Two wire ropes drag a rock drill's carriage along its feed, one forward and one back. This lug joins both to the carriage.

It hangs from the carriage plate's underside, which is the datum for heights. The forward rope pulls 60 mm below it and the return rope 33.5 mm below, both in one upright plane. Each ends in an M12 stud, 16 mm long, that enters from its own side. The space in the trough is 36 mm wide: the rope plane is 16 mm from the trough's wall and 20 mm from the feed cylinder.

Working pull is 12 kN, and 15.7 kN at full pressure. At the end of the stroke, a sheave comes within 100 mm of the lug's middle, and the rope's 55 mm end fitting must fit between. Quantity: 60 a year.

The forward rope pulls lowest and hardest, so the lug is a short bracket bent about its root. A block 60 mm long, 74 mm deep and 25.4 mm thick is laser-cut from S355, drilled and tapped in a jig, and welded under the carriage.

At full pressure the root sees 15.7 kN × 60 mm / (25.4 × 60² / 6) = 62 MPa. That is low enough for a welded joint that is loaded at every hole.

The thickness leaves 3.3 mm to the trough's wall and about 7 mm to the cylinder. Half the length plus the rope's fitting is 85 mm, so some 15 mm remains to the sheave.

Each M12 hole is 22 mm deep for the 16 mm stud. The forward rope's is in the front end and the return rope's in the rear end. The lug ends 14 mm below the lower thread's centre.

The model, in build123d:

```python
"""Rope lug. z runs up, and the carriage plate's underside is at z = 345. x runs to the rear from the lug's middle, and y = 0 is the ropes' plane."""

import math
from collections import namedtuple
from build123d import *

Round = namedtuple("Round", "u v r")  # an outline runs round this centre; a negative radius is a hollow
T3 = 3.04
T25 = 25.4
TAPPED = {8: 18, 10: 27, 12: 22, 16: 30, 20: 19}  # depths of blind threads
BEAD_ZS = (211, 314)
BLOCK_UP = 31
SLIDE_Z = BEAD_ZS[1] + BLOCK_UP
ROPE_LUG_L = 60
FEED_RAM_Z = 258
TONGUE_Z = 246
SHEAVE_RING = 21
SHEAVE_ZS = (TONGUE_Z + T25, FEED_RAM_Z + 40)
ROPE_ZS = [z + T3 + SHEAVE_RING / 2 for z in SHEAVE_ZS]
CUT = Mode.SUBTRACT


def side(t):
    """The sketch plane (x, z) of a plate that is centred on y = 0."""
    return Plane.XZ.offset(-t / 2)


def outline(corners, mode=Mode.ADD):
    """A closed outline through corners (u, v), filleted corners (u, v, radius) and Round centres."""
    centres = [Vector(c[0], c[1]) for c in corners]
    ahead = centres[1:] + centres[:1]
    hand = math.copysign(1, sum(a.cross(b).Z for a, b in zip(centres, ahead)))
    radii = [hand * c.r if isinstance(c, Round) else 0 for c in corners]
    ways = [(b - a).normalized().rotate(Axis.Z, -math.degrees(math.asin((s - r) / (b - a).length))) for a, b, r, s in zip(centres, ahead, radii, radii[1:] + radii[:1])]
    ends, edges = [], []
    for corner, centre, r, before, after in zip(corners, centres, radii, ways[-1:] + ways, ways):
        if r:
            start, end = (centre + Vector(way.Y, -way.X) * r for way in (before, after))
        else:
            setback = corner[2] * math.tan(math.radians(before.get_angle(after)) / 2) if len(corner) > 2 else 0
            start, end = centre - before * setback, centre + after * setback
        if (end - start).length > 1e-6:
            edges.append(Edge.make_tangent_arc(start, before, end))
        ends.append((start, end))
    edges += [Edge.make_line(a[1], b[0]) for a, b in zip(ends, ends[1:] + ends[:1])]
    add(Face(Wire(edges)), mode=mode)


def rect(u0, u1, v0, v1, r=0, mode=Mode.ADD):
    outline([(u0, v0, r), (u1, v0, r), (u1, v1, r), (u0, v1, r)], mode)


def rounds(axis, d, a, b, *spots, mode=Mode.ADD):
    """Cylinders along "x", "y" or "z" from a to b, at spots on the other two axes."""
    middle = (a + b) / 2
    places = [{"x": ((middle, u, v), (0, 90, 0)), "y": ((u, middle, v), (90, 0, 0)), "z": ((u, v, middle), (0, 0, 0))}[axis] for u, v in spots or [(0, 0)]]
    with Locations(*(Location(*place) for place in places)):
        Cylinder(d / 2, abs(b - a), mode=mode)


def bores(axis, d, a, b, *spots):
    rounds(axis, d, a, b, *spots, mode=CUT)


with BuildPart() as lug:
    with BuildSketch(side(T25)):
        rect(-ROPE_LUG_L / 2, ROPE_LUG_L / 2, ROPE_ZS[0] - 14, SLIDE_Z)
    extrude(amount=T25)
    for s, z in zip((-1, 1), ROPE_ZS):
        bores("x", 12, s * ROPE_LUG_L / 2, s * (ROPE_LUG_L / 2 - TAPPED[12]), (0, z))

result = lug.part
```
